A robot's wrist hangs in two tapered roller bearings, held from both sides by flanged stub shafts. One of these goes under each flange and sets how hard the bearings are pressed together.

- Stub shaft: 60 mm journal, 114 mm flange, four M6 screws on a 92 mm circle at 45°.
- With the bearings just free of play, 1.3 mm is left between flange and lug on each side. The gap is measured on every machine.
- Wanted preload: about 5.8 kN cold.
- Lugs, shafts and bearings together give about 0.034 mm per kN.
- Both faces must stay parallel; the screws clamp hard.
- Indoor use, greasy hands.
- 300 a year.

5.8 kN × 0.034 mm per kN is 0.2 mm of spring. Shared between two sides, each ring must be 0.1 mm thinner than its gap: 1.2 mm for the nominal 1.3. When the screws pull the flanges down, that missing tenth becomes the preload.

A tenth matters, so rolled thickness won't do. The ring is laser-cut from thicker DC01 sheet and then ground to the measured gap less 0.1 mm, which also makes its faces parallel.

It covers the whole 114 mm flange, so the screws press on metal all round and can't tilt the shaft. The bore is 60.5 mm, to slip over the journal, and the four screw holes are 6.6 mm. Blackening protects it and adds practically nothing to the thickness; paint would spoil the fit.

The model, in CadQuery:

```python
"""Wrist shim."""

import cadquery as cq

CLEAR = {3: 3.4, 4: 4.5, 5: 5.5, 6: 6.6, 8: 9, 10: 11, 12: 13.5, 16: 17.5, 20: 22}
SHIM = 1.3
WRIST_PRELOAD = 0.1  # each wrist shim is ground so much thinner: the screws spring the fork open, and it presses the cones into their cups with 5.8 kN cold and 4.6 kN warm
LARGE_COLLAR = 60
LUG_SCREWS = 92
WRIST_FLANGE = 114

result = (
    cq.Workplane("XY")
    .circle(WRIST_FLANGE / 2)
    .circle((LARGE_COLLAR + 0.5) / 2)
    .extrude(SHIM - WRIST_PRELOAD)
    .polarArray(LUG_SCREWS / 2, 45, 360, 4)
    .circle(CLEAR[6] / 2)
    .cutThruAll()
)
```
